Inside each arm of a folding drone, a cable loom and sometimes a hose pass the hinge. Folding pulls up to 60 mm of them from a loop in the body. The bush must grip them just outboard of the hinge, so that nothing slides or chafes further out.

Datum: the arm tube's axis, x up, mm.
- Tube bore: 36, smooth.
- Loom: 12.6 across, centred at x = 6. Hose: 8 across, at x = −9. Both already carry plugs or fittings when the bush goes on.
- Arms without a hose use the same bush.
- Water that gets into the tube must be able to run out past it.
- It goes in by hand, without glue, and stays put through vibration and wet.
- 6,000 a year, six in each drone.

Grip without glue asks for a soft part pressed into place, so the bush is TPE, 36.8 mm across for the 36 mm bore. It tapers slightly and has a chamfer at the leading end, so it starts easily by hand. At 16 mm long it sits straight in the tube.

The loom's hole is 12.4 mm and the hose's 7.6 mm at their narrow ends, both a little under size, so pressing the bush into the tube closes them on what they hold. A 1.6 mm slit runs from each hole to the rim; the bush opens sideways round loom and hose after their ends are fitted.

Two 9 mm holes beside them let water through once it stands about 10 mm deep, and leave walls of about 3 mm. Where a hose fills its own hole, they alone would leave the last 10 mm of water only the squeezed slit under the hose to seep through. So the mouth of that slit opens into a notch 6 mm wide and 3 mm deep in the rim, along the bush's whole length, and the tube drains along its bottom. With the slit squeezed shut, the notch is still about 4 mm wide. At least 2.3 mm of wall is left under the hose, which the bush still grips from both sides. Injection moulding makes the holes, slits and notch in one shot, with draft along the pull.

The part in build123d (millimetres):

```python
"""Loom bush. Slit, laid round loom and hose and pushed into the tube, it grips both just past the hinge"""

from math import atan2, cos, degrees, hypot, radians, sin, tan
from build123d import *

LOOM_D = 12.6
TUBE_BORE = 36
BUSH_LONG = 16
BUSH_BORES = {"loom": 6, "hose": -9}


def slope(angle):
    return tan(radians(angle))


def polar(radius, angle):
    return radius * cos(radians(angle)), radius * sin(radians(angle))


def post(x, y, diameter, z0, z1, draft=1.0):
    """A boss or cored hole: that diameter at z0, drafted toward z1."""
    high = abs(z1 - z0)
    return Solid.make_cone(diameter / 2, diameter / 2 - high * slope(draft), high, Plane((x, y, z0), z_dir=(0, 0, z1 - z0)))


def inset(points, by):
    """An anticlockwise outline with each side moved inward; by is one size, or one for each side."""
    by = by if isinstance(by, list) else [by] * len(points)
    lines = []
    for (x0, y0), (x1, y1), step in zip(points, points[1:] + points[:1], by):
        long = hypot(x1 - x0, y1 - y0)
        a, b = (y1 - y0) / long, (x0 - x1) / long
        lines.append((a, b, a * x0 + b * y0 - step))
    return [((c * e - b * f) / (a * e - b * d), (a * f - c * d) / (a * e - b * d)) for (a, b, c), (d, e, f) in zip(lines[-1:] + lines, lines)]


def outline(points, z=0, radius=0):
    wire = Wire.make_polygon([(x, y, z) for x, y in points])
    if radius:
        face = Face(wire)
        wire = face.fillet_2d(radius, face.vertices()).outer_wire()
    return wire


def drafted(points, z0, z1, draft=1.0, radius=0):
    """The outline at z0, drawn to z1 with draft: one angle, or one for each side."""
    by = [abs(z1 - z0) * slope(a) for a in (draft if isinstance(draft, list) else [draft] * len(points))]
    return Solid.make_loft([outline(points, z0, radius), outline(inset(points, by), z1, radius)], ruled=True)


def rib(start, end, thick, z0, z1, draft=1.0):
    u, v = polar(thick / 2, degrees(atan2(end[1] - start[1], end[0] - start[0])) + 90)
    return drafted([(start[0] - u, start[1] - v), (end[0] - u, end[1] - v), (end[0] + u, end[1] + v), (start[0] + u, start[1] + v)], z0, z1, draft)


with BuildPart() as bush:
    add(post(0, 0, TUBE_BORE + 0.8, 0, BUSH_LONG))
    chamfer(bush.edges().sort_by(Axis.Z)[-1], 1.5)
    for x, d in zip(BUSH_BORES.values(), (LOOM_D, 7.8)):
        add([post(x, 0, d - 0.2, 0, BUSH_LONG, -0.5), rib((x, 0), (4 * x, 0), 1.6, 0, BUSH_LONG, -0.5)], mode=Mode.SUBTRACT)
    add([post(-3, y, 9, 0, BUSH_LONG, -0.5) for y in (10.4, -10.4)], mode=Mode.SUBTRACT)  # high water drains through these
    add(rib((-15.4, 0), (-20, 0), 6, 0, BUSH_LONG, -0.5), mode=Mode.SUBTRACT)  # and the rest through this notch under the hose

result = bush.part
```
